A toy loader's chassis is stacked from wire-rope clips, and this upright piece links one clip to the next. The toy has six, so 120,000 are needed a year.

Heights are from the foot:
- The foot screws onto a clip's M5 x 0.8 leg. In four of the six places it draws the clip tight by hand, as its nut does on the other leg, and bears on an M5 washer.
- That leg may reach 11.5 mm up inside.
- In those four places a second clip, made for 6.5 mm rope, grips the outside. Its saddle is 10.6 wide and rests on the same washer. The saddle takes only a 6.5 mm round, so whatever stands out from that must face the bend of the clip's U-bolt.
- In two of them and in both other places, another M5 leg enters the other end by 4.5 to 8 mm, without being screwed.
- Two M3 screws from one side, 2.75 and 13.25 mm up, can jam the legs in some positions.
- It is in full view and handled.

This is a nut, a clamping post and a socket in one. The second clip wants 6.5 mm rope, so the outside is 6.5 round, with one side raised to a flat 4.2 mm from the axis. There the wall is deep enough for the two M3 jam screws.

The flat must face the bend of the second clip's U-bolt within about 20°, or the saddle won't go on. The thread doesn't stop there by itself: turned back to that angle, the post can stand up to 0.7 mm short of tight. Taking up all of that with the nut on the other leg would tip the lower clip's saddle by 6°, as it rocks about its middle, 6.5 mm from each leg. So the builder must run post and nut down with that saddle square to the legs, slacken the nut, and turn the post on or back, whichever is shorter, until its flat is within 20° of facing the second clip's bend, which moves it by 0.36 mm at most. The nut then draws the clip tight, which still tips the saddle by up to 3°.

The lowest 6 mm are tapped M5. That is 7.5 turns, more than a standard 4.7 mm nut has, which helps because the wall round the thread is thin. Above that the bore is 5.1 mm, so the first leg runs on freely and the other drops in from the top. Tapping the full length would force the builder to screw in both legs.

At 16 mm it covers the saddle's 10.6 and leaves the upper screw hole clear. I cold-form it from C10C with a stepped bore, tap it in a jig and paint it, with the threads and the plain bore masked: 0.05 mm of paint all round would use up the leg's 0.1 mm of play. The outer edges at both ends are rounded by 0.2 mm, as sharp ones won't do on a toy that is handled. At the top that leaves 0.2 mm of flat round the bore's 0.3 mm lead-in.

CAD program (CadQuery, mm):

```python
"""Post, lying along X with its origin at mid-length. Its foot, at x = -8, is tapped M5, and the bore is plain beyond that for a second leg."""

import math
import cadquery as cq

M3 = 3
M5 = 5
HOLE_PITCH = 10.5  # between the two M3 holes
BARREL_D, FLAT_AT, FLAT_W, FLAT_R = 6.5, 4.2, 4.4, 0.5
SLEEVE_BORE = 5.1
POST_L, POST_THREAD = 16, 6  # its foot is tapped M5, so that it is a U-bolt's second nut
LEAD_IN, THREAD_MOUTH = 0.3, 3.2
END_R = 0.2  # on the outer edges at both ends, as the post is handled


def barrel_blank(length):
    """Axis X, flat toward +Y."""
    r, x, y = BARREL_D / 2, FLAT_W / 2 - FLAT_R, FLAT_AT - FLAT_R
    rise = math.atan2(y, x) - math.acos((r - FLAT_R) / math.hypot(x, y))
    middle = (rise + math.pi / 2) / 2
    low = (r * math.cos(rise), r * math.sin(rise))
    high = (x + FLAT_R * math.cos(rise), y + FLAT_R * math.sin(rise))
    bend = (x + FLAT_R * math.cos(middle), y + FLAT_R * math.sin(middle))
    return (
        cq.Workplane("ZY")
        .moveTo(*low)
        .threePointArc((0, -r), (-low[0], low[1]))
        .lineTo(-high[0], high[1])
        .threePointArc((-bend[0], bend[1]), (-x, FLAT_AT))
        .lineTo(x, FLAT_AT)
        .threePointArc(bend, high)
        .close()
        .extrude(length / 2, both=True)
    )


post = (
    barrel_blank(POST_L)
    .faces("<X or >X")
    .edges()
    .fillet(END_R)
    .faces("<X")
    .workplane(origin=(0, 0, 0))
    .hole(M5)
    .faces(">X")
    .workplane(origin=(0, 0, 0))
    .cskHole(SLEEVE_BORE, SLEEVE_BORE + 2 * LEAD_IN, 90, POST_L - POST_THREAD)
    .copyWorkplane(cq.Workplane("ZX", origin=(0, FLAT_AT, 0)))
    .pushPoints([(0, -HOLE_PITCH / 2), (0, HOLE_PITCH / 2)])
    .cskHole(M3, THREAD_MOUTH, 90, FLAT_AT)
)

result = post
```
